- Job: a coloured band that leads the eye from a toy quadcopter's barrel body down to its smaller end cap, and keeps the two body shells in line.
- Datum: body centre; x along the barrel toward the cap, tail at +y; mm.
- Shell edges at x 14.95. Outline: arcs of radius 38.4 crowning at z ±17, flat ends at y ±24.7, corners 2.5. The shell wall is 1.0 thick. Gate marks up to 0.2 proud stand on the shell edges at y 0. The shells go in along z, from above and below, between the two rings already fixed.
- End cap face at x 19: the same outline inset 4.8, corners 1.5. Its spigot, inset 6.0, reaches back to x 18.
- A hatch fills the tail from y 22.6.
- The band may strike the floor in a hard landing of the 76 g craft.
- Two per craft, 200,000 a year.

The ring closes a step of 4.8 mm in outline over 4 mm of width, so its outside is a plain bevel after a 0.5 mm blunt edge. The inside tapers as well, and the ring pulls from its mould along the barrel's axis. ABS is injection moulded, sprayed red and cemented to the cap.

Tabs 1 mm long and 1 mm thick reach inside the shells: two under the back, two over the belly and one at the nose. They sit 0.2 mm inside the shell wall and keep the edges flush.

At the cap, a 1 mm deep seat inset 5.9 mm takes the spigot with 0.1 mm of play.

Shallow reliefs, 0.2 mm deep, clear the gate marks on their way in and once the shells are home. They run out through the skin: reliefs that stopped at z ±16.6 would leave a lip 0.4 mm high at x 15, and a mark 0.2 mm proud, which reaches x 15.15, would catch it by 0.15 mm. The reliefs' floor at x 15.2 lets the mark pass with 0.05 mm to spare, so the shells need no trimming there. Each relief shows in the seam as a notch 3.2 mm long. The ring is cut off at y 22.5 to leave the tail open for the hatch.

CAD program (build123d, mm):

```python
"""Trim ring."""

from math import radians, tan
from build123d import *

WALL = 1.0
PLAY = 0.1
BAND, NOSE, TAIL, CORNER = 15, 24.7, 22.5, 2.5  # half width; nose face; tail opening; edge of the nose
CROWN, CROWN_R = 17, 38.4  # half height and radius of back and belly
RING_W, RING_DROP, RING_CORNER = 4, 4.8, 1.5
LAND = 0.5  # blunt edge of ring and hatch
RING_BORE, RING_SEAT, RING_TAB = 2.2, 5.9, (3.7, 6.6)  # insets of the ring's inside; its tabs along y
RELIEF_W, RELIEF_H, RELIEF_Z = 3.2, 0.2, 17.5  # room for the gate marks of the shells, out through the skin
CAP_X = BAND + RING_W


def slope(angle):
    return tan(radians(angle))


def block(xs, ys, zs, mode=Mode.ADD):
    """A box between two values of each coordinate."""
    with Locations([tuple(sum(v) / 2 for v in (xs, ys, zs))]):
        Box(*(abs(b - a) for a, b in (xs, ys, zs)), mode=mode)


def barrel(inset, corner, x=0, lean=0):
    """The body's side outline, inset from its skin: two arcs between a flat nose and tail."""
    end, back = NOSE - inset, CROWN * slope(lean)
    with BuildSketch(Plane.YZ.offset(x)) as outline:
        Polygon((end, 0), (end - back, CROWN + 1), (back - end, CROWN + 1), (-end, 0), (back - end, -CROWN - 1), (end - back, -CROWN - 1), align=None)
        for side in (1, -1):
            with Locations((0, side * (CROWN - CROWN_R))):
                Circle(CROWN_R - inset, mode=Mode.INTERSECT)
        fillet([v for v in outline.vertices() if abs(v.Y) > 1], corner)
    return outline.sketch


with BuildPart() as ring:
    loft([barrel(0, CORNER, BAND).face(), barrel(0.02, CORNER, BAND + LAND).face(), barrel(RING_DROP, RING_CORNER, CAP_X).face()], ruled=True)
    loft([barrel(RING_BORE, RING_CORNER, BAND).face(), barrel(RING_SEAT, 1, CAP_X - WALL).face()], ruled=True, mode=Mode.SUBTRACT)
    extrude(barrel(RING_SEAT, 1, CAP_X - WALL), WALL, dir=(1, 0, 0), mode=Mode.SUBTRACT)
    # Tabs inside the shells
    with BuildSketch(Plane.YZ.offset(BAND)):
        add(Plane.YZ.to_local_coords(barrel(WALL + 2 * PLAY, RING_CORNER)))
        add(Plane.YZ.to_local_coords(barrel(RING_BORE, RING_CORNER)), mode=Mode.SUBTRACT)
        with BuildSketch(mode=Mode.INTERSECT):
            with GridLocations(sum(RING_TAB), 0, 2, 1):
                Rectangle(RING_TAB[1] - RING_TAB[0], 2 * CROWN)
            with Locations((-NOSE, 0)):
                Rectangle(6, 8)
    extrude(amount=-WALL)
    # Reliefs for the shells' gate marks
    for s in (-1, 1):
        block((BAND, BAND + RELIEF_H), (-RELIEF_W / 2, RELIEF_W / 2), (0, s * RELIEF_Z), Mode.SUBTRACT)
    # The tail opening
    block((0, CAP_X), (TAIL, NOSE), (-CROWN, CROWN), Mode.SUBTRACT)
    block((0, BAND + 0.7), (TAIL - 1.5, NOSE), (-6.5, 6.5), Mode.SUBTRACT)

result = ring.part
```
